We need the turning core of a small two-way valve for an injectable drug, 5,000,000 a year. Datum: where the valve's axis crosses the line of its two ports, heights upwards.

The polycarbonate body has a bore of 5.01 mm at the datum, widening downwards by 0.6° a side to its foot at -6.2. Two opposite ports, 1.3 and 1.25 across, open at height 0. A lip of 4.3 bore runs from 2.4 to 3.0, with a 4.9 recess above; the core must stay in the body.

From below comes a hollow stem, 3.1 across at -6.2, tapering 6%, 5.1 high. Across it stands a key 1.2 wide, 4.7 long and 2.7 high, square to the port line at the start.

At the start, port one meets the stem only. As the body turns 90°, it rises 1.5 mm off the stem and takes the core with it. After the turn, the ports meet each other only. The stem then withdraws fully. No drip at 3 bar; no rubber in the drug.

Rubber is ruled out, so the core itself must be the seal. HDPE is soft enough to seal against a hard bore and slides well with a little silicone oil. It is moulded 5.1 mm across at the ports, 0.09 over the bore, with the same 0.6° draft.

A 1.2 mm hole leads from port one to the stem's socket. On the opposite side a groove 0.65 deep runs 207° round, so that after 90° its ends open to both ports. The land left between hole and groove is 2.8 mm.

In the socket only a ring at the top grips the stem, by 0.09 mm; the rest is clear, so a short lift frees it. The key slot is 1.35 wide, 0.15 more than the key. A 4.6 mm head snaps through the 4.3 lip, and a 2.5 mm recess down its middle lets it squeeze in.

The model, in build123d:

```python
"""Plug."""

import math
from build123d import *

DRAFT = math.tan(math.radians(0.6))
PLAY = 0.15
AXIS_Z = 23.6  # height of the port line, from the same zero as ROOF_Z, the stem's foot
LUER_TAPER = 0.06
DUCT_D = 1.2
ROOF_Z = 17.4
STEM_D, STEM_H, STEM_GRIP, STEM_LAND = 3.1, 5.1, 0.09, 1.4
KEY_W = 1.2
KEY_H = 2.7
BARREL_TOP = 3.9
FOOT = ROOF_Z - AXIS_Z
PLUG_D, PLUG_SHOULDER = 5.1, 1.7
LIP_D, LIP_Z, LIP_H, HEAD_D = 4.3, 2.2, 0.8, 4.6
GROOVE_R = 1.9
GROOVE_PAST = 0.6
CHAMBER_D = 2
RECESS_D = 2.5
KEYWAY_W, KEYWAY_H = KEY_W + PLAY, KEY_H + PLAY
FROM_BELOW = (Align.CENTER, Align.CENTER, Align.MIN)


def outline(rows, plane=Plane.XZ):
    """A face through the rows; a third number rounds that corner."""
    with BuildSketch(plane) as sketch:
        with BuildLine():
            Polyline([row[:2] for row in rows], close=True)
        make_face()
        for x, y, radius in (row for row in rows if len(row) > 2):
            fillet(sketch.vertices().sort_by_distance((x, y, 0))[0], radius)
    return sketch.sketch


def plug_radius(z):
    return PLUG_D / 2 - z * DRAFT


def stem_radius(height):
    return (STEM_D - height * LUER_TAPER) / 2


def plug_groove():
    # The plan of the groove that joins both ports after the twist
    with BuildSketch() as groove:
        with Locations((-GROOVE_PAST, 0)):
            Rectangle(PLUG_D, 2 * PLUG_D, align=(Align.MIN, Align.CENTER))
        with Locations((-GROOVE_R, 0)):
            SlotOverall(4 * GROOVE_R, 2 * GROOVE_R, mode=Mode.SUBTRACT)
    return groove.sketch


neck, head_z, duct = LIP_D / 2 - 0.1, LIP_Z + LIP_H + PLAY, DUCT_D / 2
land = STEM_H - STEM_LAND
socket = [(stem_radius(h) + gap, FOOT + h)
          for h, gap in ((STEM_H + 2 * PLAY, -STEM_GRIP / 2), (land, -STEM_GRIP / 2), (land - 0.3, PLAY / 2), (0.6, PLAY / 2))]
with BuildPart() as plug:
    # Sealing land, neck and snap head; inside, a recess, the chamber, and the socket with the ring that seals on the stem
    revolve(outline([(plug_radius(FOOT), FOOT), (plug_radius(PLUG_SHOULDER - 0.1), PLUG_SHOULDER - 0.1), (neck, LIP_Z + 0.1), (neck, head_z),
                     (HEAD_D / 2, head_z), (HEAD_D / 2, head_z + 0.25), (neck, BARREL_TOP), (RECESS_D / 2 + 0.05, BARREL_TOP),
                     (RECESS_D / 2, PLUG_SHOULDER, 0.3), (0, PLUG_SHOULDER), (0, duct + 0.2), (CHAMBER_D / 2 - 0.05, duct + 0.2, 0.1),
                     (CHAMBER_D / 2, socket[0][1]), *socket, (STEM_D / 2 + PLAY, FOOT)]), Axis.Z)
    # Hole to port one, groove, and slot for the stem's key
    Cylinder(duct, PLUG_D, rotation=(0, -90, 0), align=FROM_BELOW, mode=Mode.SUBTRACT)
    extrude(plug_groove(), duct, both=True, mode=Mode.SUBTRACT)
    with Locations((0, 0, FOOT)):
        Box(KEYWAY_W, 2 * PLUG_D, 2 * KEYWAY_H, mode=Mode.SUBTRACT)

result = plug.part
```
